The elbow of a robot arm needs a housing, 25 a year, that joins the upper arm's tube to the elbow's drive and carries the drive's 647 N m peak torque as bending into the tube. With the underside of the drive's flange as datum, the drive sits on a face 6 mm below it with twelve M6 screws on a 158 mm circle, has a body 147 mm across down to 45 mm and at most 123 mm across below that, with its circuit board 133 mm down, and needs a 176 mm seal bore up to 27 mm above. The tube, 121 mm across, runs square to the drive's axis 55 mm below the datum and ends 100 mm from that axis, held by twelve M6 countersunk screws and six 10 mm dowels, which reach into a plug inside the tube, under a rubber band that covers 25 mm of the housing; the board must be reachable under a plastic cap on M3 screws, and dust must stay out.

Two bores at right angles and a smooth skin between them call for a casting. A356 is sand-cast round one core that runs out through all three openings, heat-treated, and milled from three sides. The holes round the nose look outward in 18 directions, and are drilled on a rotary table; the six for the dowels are left undersize there, and reamed through casting, tube and plug together.

The tube's socket is 50 mm deep, with its screws and dowels on one ring 16 mm inside the mouth. If the dowels alone took the peak, the two farthest from the bending axis would each see 4 × 647/(6 × 0.121) = 3.6 kN. The nose is stepped down so that the rubber band covers the heads, and its edge has a 3 mm chamfer.

The skin swells from the socket to the drive in one surface, with walls of 5 mm round the drive and a 4 mm lip at its mouth. Round the socket the metal grows from 12 mm behind the nose to about 30 mm at the inner end, so the foundry must feed the casting there. The bending does pass sharp inside corners, at the root of the band's rebate and at the socket's inner end. The rebate's is the worse: 647 N m on a ring of 134 mm outside and 121.1 mm inside gives 8 MPa. Even trebled by the notch, that is 25 MPa, against some 60 MPa that heat-treated A356 bears in fatigue.

The casting ends at a slanted seam 118 mm below the datum on the drive's axis. The circuit board hangs lower, so with the cap off its plugs are open to the fingers. A 10 mm wide rim takes gasket and four M3 threads.

The model, in FreeCAD:

```python
"""Elbow housing."""

import math
import FreeCAD as App
import Part
from FreeCAD import Vector

UPPER_ARM = 845
PITCH = {2: 0.4, 3: 0.5, 4: 0.7, 5: 0.8, 6: 1, 8: 1.25, 10: 1.5, 12: 1.75}
CLEARANCE = {2: 2.4, 3: 3.4, 4: 4.5, 5: 5.5, 6: 6.6, 8: 9, 10: 11}
SUNK_HEAD, SUNK_BELOW = 2.24, 0.4  # ISO 10642: head over thread; how far it lies under a round face
LEAD_IN = 0.5


class G40:
    """A strain wave unit's catalogue sizes, with the levels of the drive built on it. z = 0 is the underside of its flange; the output looks up."""
    od, pcd, bolts, bolt = 175, 158, 12, (6, 30)
    out_z = 30
    r, cup, cup_flange, seat_t = 92, 147, 6, 12
    z_lip = out_z - 3  # where this housing ends
    lip_r = od / 2 + 0.5


STOCK, PRINT, CAST_FILLET = 2.5, 30, 2.2  # machining stock in cored bores, and how far a core runs out of its casting
BAND_T = 1
BAND_PAST = 9
CAP_SCREW = (3, 10)
RIM_DEEP = 12
NOSE_STEP = 0.3


class TUBE:
    spigot, end, socket = 121, 745, 50
    screws, screw, screw_in = 12, (6, 20), 16
    collar_r = 68


class TUBE_DOWEL:
    count, hole = 6, 9.98  # reamed through casting, tube and plug together


class TUBE_SOCKET:
    r, bore, depth = TUBE.collar_r, TUBE.spigot / 2 + 0.05, TUBE.socket
    screws, m, screw_in = TUBE.screws, TUBE.screw[0], TUBE.screw_in
    band = TUBE.screw_in + BAND_PAST


class ELBOW:
    gear, socket = G40, TUBE_SOCKET
    wall, rim, level = 5, 10, -55
    reach = UPPER_ARM - TUBE.end + TUBE.socket
    neck, throat, seam, funnel = 73, (91, 22), (-118, 15), 2
    rows = [(-96, -74, 162, 97, 119), (-74, -174, 205, 87, 116), (-54, -236, 208, 86, 138), (18, -234, 185, 88, 132), (74, -158, 136, 85, 80)]


HALF_ROUND = [1, 1 / 2, 1 / 3, 1 / 2, 1]  # the weights with which five control points give a true half circle


class ELBOW_COLLAR:
    chamfer = 3


X, Y, Z = Vector(1, 0, 0), Vector(0, 1, 0), Vector(0, 0, 1)
ROOMY = 300  # half the width of a box that takes in the whole housing


def at(x, y, z):
    return App.Placement(Vector(x, y, z), App.Rotation())


def turn(axis, angle):
    return App.Placement(Vector(0, 0, 0), App.Rotation(axis, angle))


def placed(shape, frame):
    return shape.transformed(frame.toMatrix())


def turned(*corners):
    """A round piece about z from the corners (r, z) of its half section."""
    points = [Vector(-r, 0, z) for r, z in corners]
    return Part.Face(Part.makePolygon(points + points[:1])).revolve(Vector(0, 0, 0), Z, 360)


def polar(r, angle, z=0):
    return Vector(r * math.cos(math.radians(angle)), r * math.sin(math.radians(angle)), z)


def circle_of(pcd, count, z=0, start=0):
    """Places on a bolt circle."""
    return [at(*polar(pcd / 2, start + 360 * k / count, z)) for k in range(count)]


def radial(r, count, z):
    """Places round a barrel that look outward, half a step off the x axis."""
    return [turn(Z, 360 * (k + 0.5) / count) * at(r, 0, z) * turn(Y, 90) for k in range(count)]


def drill(part, places, d, depth, above=1):
    """Holes that go down from each place."""
    hole = Part.makeCylinder(d / 2, depth + above, Vector(0, 0, -depth))
    return part.cut([placed(hole, place) for place in places])


def tap_blind(part, places, m, depth, run_out=3):
    """Blind threads, drilled some pitches deeper."""
    part = drill(part, places, m, depth)
    return drill(part, places, m - PITCH[m], depth + run_out * PITCH[m])


def countersink(part, places, m, depth):
    """Clearance holes for ISO 10642 heads whose tops lie at the places."""
    part = drill(part, places, CLEARANCE[m], depth)
    head = SUNK_HEAD * m / 2
    high = head + 1 - m / 2
    cone = Part.makeCone(m / 2, head + 1, high, Vector(0, 0, 1 - high))
    return part.cut([placed(cone, place) for place in places])


def branch_frame(h):
    """z runs out along the branch, from the barrel's axis."""
    return at(0, 0, h.level) * turn(Y, 90)


def branch_mouth(h):
    return branch_frame(h) * at(0, 0, h.reach)


def cut_seat(part, g):
    """The bores, the face and the threads that take a drive."""
    part = part.cut(turned((0, g.z_lip), (g.lip_r + LEAD_IN, g.z_lip), (g.lip_r, g.z_lip - LEAD_IN), (g.lip_r, -g.cup_flange), (g.cup / 2, -g.cup_flange),
                           (g.cup / 2, -g.cup_flange - g.seat_t - 1), (0, -g.cup_flange - g.seat_t - 1)))
    return drill(part, circle_of(g.pcd, g.bolts, -g.cup_flange), g.bolt[0], g.seat_t)


def socket_screws(s):
    """The heads round a socket whose mouth lies at z = 0 and looks up."""
    return radial(s.r - BAND_T - SUNK_BELOW, s.screws, -s.screw_in)


SOCKET_DOWELS = radial(TUBE.collar_r - BAND_T, TUBE_DOWEL.count, -TUBE.screw_in)


def cut_socket(part, s, mouth):
    """The bore, the rebate for the cover band with the chamfer at its end, the ring of countersinks, and between them the tube's dowel holes."""
    bore = turned((0, 1), (s.bore + 1 + LEAD_IN, 1), (s.bore, -LEAD_IN), (s.bore, -s.depth), (0, -s.depth))
    r, chamfer = s.r - BAND_T, ELBOW_COLLAR.chamfer
    rebate = turned((r, -s.band), (s.r + 15, -s.band), (s.r + 15, 1), (r - chamfer - 1, 1), (r, -chamfer))
    part = part.cut(placed(bore, mouth)).cut(placed(rebate, mouth))
    part = countersink(part, [mouth * place for place in socket_screws(s)], s.m, s.r - s.bore)
    return drill(part, [mouth * place for place in SOCKET_DOWELS], TUBE_DOWEL.hole, s.r - s.bore)


def knuckle_body(h, wall=0):
    """A knuckle's skin with its cap, or the room one wall inside it."""
    g, neck_x = h.gear, h.reach - h.socket.band
    rows = [(-g.r, g.z_lip, g.r, g.r, g.r), *h.rows, (neck_x, h.level - h.neck, h.neck, h.neck, h.neck)]
    start, throat, end = (Vector(x, 0, z) for x, z in ((g.r, g.z_lip), h.throat, (neck_x, h.level + h.neck)))
    last, net = len(rows) - 1, []
    inner = [(start * (last - k) ** 2 + throat * (2 * k * (last - k)) + end * k**2) * (1 / last**2) for k in range(len(rows))]
    outer = [Vector(row[0], 0, row[1]) for row in rows]
    for k, row in enumerate(rows):
        across = (outer[k] - inner[k]).normalize()
        slants = [max(across.cross((rail[min(k + 1, last)] - rail[max(k - 1, 0)]).normalize()).Length, 0.7) for rail in (inner, outer)]
        near, far = inner[k] + across * (wall / slants[0]), outer[k] - across * (wall / slants[1])
        inside_r, half, outside_r = (size - wall for size in row[2:])
        net.append([near, near + Y * inside_r, (near + far) * 0.5 + Y * (4 * half - inside_r - outside_r), far + Y * outside_r, far])
    sides = []
    for hand in (1, -1):
        surface = Part.BezierSurface()
        surface.increase(last, len(HALF_ROUND) - 1)
        for i, row in enumerate(net):
            for j, p in enumerate(row):
                surface.setPole(i + 1, j + 1, Vector(p.x, hand * p.y, p.z), HALF_ROUND[j])
        sides.append(surface.toShape())
    ends = [Part.Face(Part.Wire([max(half.Edges, key=lambda e: e.CenterOfMass.dot(axis)) for half in sides])) for axis in (Z, X)]
    shell = Part.makeShell(sides + ends)
    shell.sewShape()
    return Part.makeSolid(shell)


def seam_frame(h):
    """z looks out of the housing, into the cap."""
    return at(0, 0, h.seam[0]) * turn(Y, h.seam[1]) * turn(X, 180)


def seam_points(h, inset, count=32):
    """Places round the seam, so far inside the skin, in the seam's frame."""
    skin, points = placed(knuckle_body(h), seam_frame(h).inverse()), []
    sides = [f for f in skin.Faces if not isinstance(f.Surface, Part.Plane)]
    for k in range(count):
        ray = polar(1, 360 * k / count)
        inside = skin.common(Part.makeLine(Vector(0, 0, 0), ray * ROOMY))
        rim = max((v.Point for v in inside.Vertexes), key=lambda p: p.dot(ray))
        outward = ray  # true where the two halves of the skin meet
        if abs(rim.y) > 0.001:
            side = max(sides, key=lambda f: f.CenterOfMass.y * rim.y)
            normal = side.normalAt(*side.Surface.parameter(rim))
            outward = Vector(normal.x, normal.y, 0).normalize()
            if outward.dot(ray) < 0:
                outward = outward * -1
        points.append(Vector(rim.x, rim.y, 0) - outward * inset)
    return points


def seam_face(h, inset):
    points = seam_points(h, inset)
    return Part.Face(Part.Wire([Part.Arc(points[k - 1], points[k], points[k + 1]).toShape() for k in range(0, len(points), 2)]))


def seam_bolts(h):
    return [at(*p) for p in seam_points(h, h.rim / 2, 8)[1::2]]


def under_seam(h, depth=0):
    """All the space on the housing's side of the seam, from so deep under it."""
    box = Part.makeBox(2 * ROOMY, 2 * ROOMY, 2 * ROOMY, Vector(-ROOMY, -ROOMY, -2 * ROOMY - depth))
    return placed(box, seam_frame(h))


def knuckle_skin(h):
    """The outside of the casting: the skin up to the seam, and a nose for the socket."""
    nose = Part.makeCylinder(h.neck - NOSE_STEP, h.socket.band, Vector(0, 0, -h.socket.band))
    return knuckle_body(h).common(under_seam(h)).fuse(placed(nose, branch_mouth(h)))


def knuckle_core(h):
    """The room inside a knuckle as cast, running out through seat, socket and rim."""
    g, s = h.gear, h.socket
    top, under, floor = g.z_lip + PRINT, -g.cup_flange - g.seat_t, h.reach - s.depth - 3
    lip_r, seat_r, socket_r = g.lip_r - STOCK, g.cup / 2 - STOCK, s.bore - STOCK

    block = Part.makeBox(ROOMY + floor, 2 * ROOMY, ROOMY, Vector(-ROOMY, -ROOMY, under - ROOMY))
    room = knuckle_body(h, h.wall).common(block).common(under_seam(h, RIM_DEEP)).Solids[0]
    # every edge round the flat faces; the others lie in the plane y = 0
    room = room.makeFillet(CAST_FILLET, [e for e in room.Edges if e.BoundBox.YLength > 0.1])

    seat = turned((0, top), (lip_r, top), (lip_r, STOCK - g.cup_flange), (seat_r, STOCK - g.cup_flange), (seat_r, under - 5), (0, under - 5))
    socket = turned((0, h.reach + PRINT), (socket_r, h.reach + PRINT), (socket_r, floor), (socket_r - h.funnel / 4, floor - h.funnel), (0, floor - h.funnel))
    opening = seam_face(h, h.rim).translated(Vector(0, 0, PRINT)).extrude(Vector(0, 0, -(PRINT + RIM_DEEP + 1)))
    return room.fuse(seat).fuse(placed(socket, branch_frame(h))).fuse(placed(opening, seam_frame(h)))


h = ELBOW

skin, core, bolts = knuckle_skin(h), knuckle_core(h), seam_bolts(h)
housing = skin.cut(core)
housing = cut_seat(housing, h.gear)
housing = cut_socket(housing, h.socket, branch_mouth(h))
housing = tap_blind(housing, [seam_frame(h) * place for place in bolts], CAP_SCREW[0], 7)

result = housing.removeSplitter()
Part.show(result)
```
